A hub motor turns round a fixed axle. This part closes its outer side and holds the outer bearing. Distances run outward from the wheel's middle plane.

- Hub: bore 126 mm, outside 138 mm, end face at 19.5. It can be drilled and tapped.
- Bearing: 6003, 17 × 35 × 10 mm, its inner ring at 10 to 20 on the axle. The axle ends at 20. A second bearing in the hub locates the wheel.
- Standing motor parts: a web 68 mm across that ends at 9, and windings that reach 15.5 between radii of 40 and 54 mm.
- The chassis opening ends at 29.
- The bearing passes up to 630 N sideways to its axis when the tyre skids.
- Mop water splashes the outside.
- 12,000 a year.

The bearing seat must run true to the hub, or the magnets' air gap varies. So the part is die-cast in A380, and its spigot, flange and bearing seat are turned in one chucking. The spigot is 125.96 mm for the 126 mm bore and 3 mm deep.

The seat is 34.98 mm, a press fit round the turning outer ring. Its shoulder lies at 20.2 mm, which leaves 0.2 mm behind the bearing, so tightening the cover never preloads the pair. The bearing boss stops at 10 mm, one short of the standing web.

The middle is closed, which keeps splashes off the bearing's outer side. It bulges to 25 mm to pass the axle's end by 1.5 mm, and still clears the chassis opening by 4. The flange is 3.5 mm thick. Six M3 screws sit on a 132 mm circle, in the middle of the hub's 6 mm rim.

CAD program (CadQuery, mm):

```python
"""Hub cover."""

import math
import cadquery as cq

CLEAR = {3: 3.4, 4: 4.5, 5: 5.5, 6: 6.6}
WHEEL_W = 46
HUB_D = 138
HUB_BORE, HUB_FACE, HUB_SCREW_R = 126, 19.5, 66
BEARING, BEARING_AT = (17, 35, 10), 10  # 6003
HOUSING_D = BEARING[1] - 0.02
END_FLOAT = 0.2  # behind the outer bearing, so that the cover never preloads the pair


def polar(radius, degrees):
    return radius * math.cos(math.radians(degrees)), radius * math.sin(math.radians(degrees))


def turned(points):
    """A profile of (radius, z) revolved about z."""
    return cq.Workplane("XZ").polyline(points).close().revolve(360, (0, 0), (0, 1))


def bores(z, spots, d, depth):
    """Plain holes that go down from the height z."""
    return cq.Workplane("XY", origin=(0, 0, z)).pushPoints(spots).circle(d / 2).extrude(-depth)


STOCK = 0.5  # left on the castings for turning
SPIGOT_D = HUB_BORE - 0.04
SPIGOT_Z = HUB_FACE - 3
HUB_SCREWS = [polar(HUB_SCREW_R, 30 + 60 * k) for k in range(6)]
COVER_CROWN = 25


def cover_casting():
    face, seat, spigot, inner = WHEEL_W / 2, BEARING[1] / 2 - STOCK, HUB_BORE / 2 + STOCK, HUB_FACE - STOCK
    body = turned([(0, COVER_CROWN), (16, COVER_CROWN), (22, face), (HUB_D / 2 - 0.1, face), (HUB_D / 2, inner), (spigot, inner), (spigot - 0.2, SPIGOT_Z),
                   (spigot - 3.4, SPIGOT_Z), (spigot - 4, HUB_FACE), (22.4, HUB_FACE), (21.4, HUB_FACE - 1), (21, BEARING_AT), (seat, BEARING_AT),
                   (seat - 0.4, HUB_FACE), (14.5, HUB_FACE), (13.5, 21.5), (0, 21.5)])
    # inside corners at the crown, the bearing housing and the recess
    corners = (13.5, 21.4, 22, 22.4)
    return (
        body.edges("%CIRCLE")
        .filter(lambda edge: any(abs(edge.radius() - r) < 0.01 for r in corners))
        .fillet(0.8)
    )


shoulder, spigot = BEARING_AT + BEARING[2] + END_FLOAT, SPIGOT_D / 2
result = (
    cover_casting()
    .cut(turned([(spigot - 0.5, SPIGOT_Z), (75, SPIGOT_Z), (75, HUB_FACE), (spigot, HUB_FACE), (spigot, SPIGOT_Z + 0.5)]))
    .cut(turned([(0, shoulder), (HOUSING_D / 2, shoulder), (HOUSING_D / 2, BEARING_AT + 0.5), (HOUSING_D / 2 + 0.5, BEARING_AT), (0, BEARING_AT)]))
    .cut(bores(WHEEL_W / 2, HUB_SCREWS, CLEAR[3], WHEEL_W / 2 - HUB_FACE))
)
```
